Please design the plate that holds a bicycle's rear axle to the frame, one on each side.

The datum is the axle's working position. The axle is 10 mm in diameter and clamped by nuts; anti-turn washers have 10.2 mm wide tabs that need a slot to sit in. The hub is 115 mm wide between the two plates. On each side the frame ends in a steel tube of 16 mm, bent to a loop of 42 mm centre-line radius. The loop's centre is 66 mm ahead of the datum and 51 mm above it, in a plane 60 mm from the bicycle's middle.

The axle must slide at least 8 mm forward and back to set the chain, and the wheel must come out downward without taking the chain apart. The chain pulls the right-hand axle end forward with up to 1.3 kN; each side also carries 400 N of weight. Wet roads, 40,000 a year.

Centred on the loop's plane, the plate has its inner face at half the hub's width, 57.5 mm, if it is 5 mm thick. So 5 mm S355 plate needs no joggle or spacer.

Its front edge is an arc of 50 mm radius that follows the outside of the tube loop for about 45 mm, which gives a long weld on both faces.

The slot is 10.4 mm wide and slants at 45 degrees, down toward the front. It lets the axle slide 9 mm forward and 9 mm back from its working position. The anti-turn washers' tabs point forward; to go more than 2 mm forward, the washers must be turned round. At the lower front end, where the chain is slack, a mouth opens straight down for the wheel. The rider's weight pushes the axle up, away from that mouth. Against the chain's pull, the axle nuts must hold by friction. Behind the slot's rear end, 12 mm of plate remains.

The outline has 9 mm corners. The plate is flat, so one tool blanks and pierces both sides' parts in a stroke. They are welded on and powder-coated with the frame.

CAD program (FreeCAD, mm):

```python
"""Dropout."""

from math import asin, cos, pi, sin, sqrt
import FreeCAD as App
import Part
from FreeCAD import Vector

PITCH = 12.7
LINKS = 92
RING_TEETH = 40
SPROCKET_TEETH = 18
RING_R, SPROCKET_R = (PITCH / 2 / sin(pi / teeth) for teeth in (RING_TEETH, SPROCKET_TEETH))
CHAIN_SPAN = 400
for _ in range(4):  # the axle distance at which the chain is taut
    CHAIN_TAPER = asin((RING_R - SPROCKET_R) / CHAIN_SPAN)
    RING_WRAP, SPROCKET_WRAP = RING_TEETH * (0.5 + CHAIN_TAPER / pi), SPROCKET_TEETH * (0.5 - CHAIN_TAPER / pi)
    CHAIN_RUN = (LINKS - RING_WRAP - SPROCKET_WRAP) / 2
    CHAIN_SPAN = CHAIN_RUN * PITCH / cos(CHAIN_TAPER)
REAR_R = 258
BB = Vector(0, 0, 289)
REAR_AXLE = Vector(sqrt(CHAIN_SPAN**2 - (BB.z - REAR_R) ** 2), 0, REAR_R)
LOOP = Vector(330, 0, 309)
LOOP_R = 42
STAY_D = 16
DROPOUT_T, DROPOUT_SLOT, DROPOUT_SLIDE = 5, 10.4, (-9, -9)
DROPOUT = [(-42, 44), (8, 37), (32, 45), (31, 12), (15, -16), (-45, -3)]  # corners, from the axle

slide_x, slide_y = DROPOUT_SLIDE


def slot(start, end):
    r = DROPOUT_SLOT / 2
    along = (end - start).normalize() * r
    side = Vector(-along.y, along.x, 0)
    outline = [
        Part.Arc(start + side, start - along, start - side),
        Part.LineSegment(start - side, end - side),
        Part.Arc(end - side, end + along, end + side),
        Part.LineSegment(end + side, start + side),
    ]
    wire = Part.Wire([curve.toShape() for curve in outline])
    return Part.Face(wire).extrude(Vector(0, 0, DROPOUT_T))


corners = [Vector(x, y, 0) for x, y in DROPOUT]
plate = Part.Face(Part.makePolygon(corners + corners[:1])).extrude(Vector(0, 0, DROPOUT_T))
upright = [e for e in plate.Edges if abs(e.Vertexes[0].Z - e.Vertexes[-1].Z) > 1]
plate = plate.makeFillet(9, upright)

loop_center = Vector(LOOP.x - REAR_AXLE.x, LOOP.z - REAR_AXLE.z, 0)
plate = plate.cut(Part.makeCylinder(LOOP_R + STAY_D / 2, DROPOUT_T, loop_center))
# slanted, to tension the chain
plate = plate.cut(slot(Vector(-slide_x, -slide_y, 0), Vector(slide_x, slide_y, 0)))
plate = plate.cut(slot(Vector(slide_x, slide_y, 0), Vector(slide_x, slide_y - 2 * 10, 0)))

result = plate.removeSplitter()
Part.show(result)
```
